- Closes the far end of a finger's pivot pin on a robot claw and keeps the pin from sliding out.
- Pin: M3 thread, 8 deep, starting 0.1 below the face that the screw's head rests on.
- Hole in that face: 5 mm. On the palm, where three of the six go, the face is flat for only 6 mm from the hole's axis toward the palm's middle, and then rises at 13°.
- The pin's own head, on the other side, is a plain disc 12.5 across and 4 high with a 2 mm chamfer. Both sides should look alike, with no slot or socket.
- Load: clamping only, tightened to about 0.5 N m; the pin carries the finger's forces.
- Six per robot, 360 a year; blackened steel look.

A standard screw would show its socket, so this one is turned. The head repeats the disc opposite: 12.5 across, 4 high, with a 2 mm chamfer. It bears on the face well outside the 5 mm hole, and a collet key grips its rim. On the palm, though, a sharp lower edge would reach 0.25 mm past the flat, and meet the slope 0.06 mm before the head seats. That edge therefore has a 0.5 mm chamfer: the head bears out to a radius of 5.75 mm, 0.25 mm short of the slope, and 1.5 mm of rim is left for the key. The pin's head meets the same slope on the palm's other side, so the pin's designer is asked for the same 0.5 mm chamfer, which also keeps both sides alike.

The stud is 7 long, which leaves 1.1 mm free at the bottom of the thread. Its first 1.5 mm is a 2.3 mm neck, so the threading tool can run out and the head seats flat. That leaves 5.5 mm of M3 thread, nearly twice the diameter.

The neck is the weakest section. With its lower edge chamfered, the wide head rubs at a radius of about 4.1 mm, and takes most of the torque. With a friction of 0.15, the torque per newton of pull is 0.31 N mm in the thread and 0.62 N mm under the head. At 0.5 N m the pull is thus about 500 / 0.93 = 538 N, or 538 / 4.15 mm² = 130 MPa. The thread's 0.17 N m also twists the neck, with 70 MPa of shear: together √(130² + 3 × 70²) = 178 MPa. Normalised C45 yields at about 340 MPa, so it holds that, and it blackens like the pin.

The part in build123d (millimetres):

```python
"""Pin screw."""

from functools import cache
from build123d import *

PIN_HEAD_D = 12.5
PIN_HEAD_H = 4


def half_section(profile):
    """Half of a turned piece, from corners (diameter, z). A third number breaks that corner: a chamfer, or a radius if negative."""
    with BuildSketch(Plane.XZ) as section:
        Polygon(*[(p[0] / 2, p[1]) for p in profile], align=None)
        for d, z, edge in (p for p in profile if len(p) == 3):
            corner = section.vertices().sort_by_distance((d / 2, z, 0))[0]
            chamfer(corner, edge) if edge > 0 else fillet(corner, -edge)
    return section.sketch


def turned(profile):
    with BuildPart() as piece:
        revolve(half_section(profile), Axis.Z)
    return piece.part


PIN_STUD = 7
PIN_RELIEF = (2.3, 1.5)


def pin_head():
    """The chamfer on its lower edge clears the palm's slope."""
    return [(0, PIN_HEAD_H), (PIN_HEAD_D, PIN_HEAD_H, 2), (PIN_HEAD_D, 0, 0.5)]


def pin_screw_profile():
    relief, length = PIN_RELIEF
    return [*pin_head(), (relief, 0), (relief, -length), (3, -length), (3, -PIN_STUD, 0.3), (0, -PIN_STUD)]


@cache
def make_pin_screw():
    """Its plain head, like the pin's, is turned with a collet key."""
    return turned(pin_screw_profile())


result = make_pin_screw()
```
